We hang each axle of a 10 t work vehicle under a flat bridge plate, 25 mm thick, that spans 690 mm between two upright side plates. The bridge needs stiffening from above. Please design the stiffener: it runs across the bridge, from one side plate to the other.

An axle carries 49 kN, and a jolt makes that three times as much. Two hangers pass it up into the bridge, at mid-span in the worst case. The one nearer the axle takes 85 kN and stands between two stiffeners, so count on 45 kN upwards in the middle of yours. At one station the heel of a deck bracket also bears on the outside of the side plate, from 100 mm above the bridge upwards; back it up there. Fillet welds run along the corner between bridge and side plates, and mud and water collect on the bridge. We need 96 a year.

The stiffener is a beam on two supports: 45 kN × 0.69 m / 4 = 7.8 kNm. I stand a 20 mm plate on edge, 130 mm high. That gives 20 × 130²/6 = 56 cm³ and 138 MPa, without counting the bridge plate's help. The same strip laid flat would have under 9 cm³ and would yield. S355 leaves a factor of about 2.5.

The height also reaches 30 mm past the lower edge of the bracket's heel, so the side plate is backed where the heel bears.

The plate is 690 mm long and is welded to the bridge and both side plates. Its two lower corners are cut off by 15 mm. They clear the welds that are already there, and water runs through the gaps. It is a plain laser-cut outline with no bend, hole or thread, and painted with the frame.

The model, in CadQuery:

```python
"""Bridge rib, the stiffener on the bridge. It is drawn lying flat: x runs across the bridge from mid-span, y is the height above the bridge, z the thickness."""

import cadquery as cq

FRAME_IN = 345
BRIDGE_RIB_T = 20
BRIDGE_RIB_H = 130

result = (
    cq.Workplane("XY")
    .rect(2 * FRAME_IN, BRIDGE_RIB_H)
    .extrude(BRIDGE_RIB_T)
    .translate((0, BRIDGE_RIB_H / 2, 0))
    .edges("|Z and <Y")
    .chamfer(15)  # the corners clear the bridge's welds and drain it
)
```
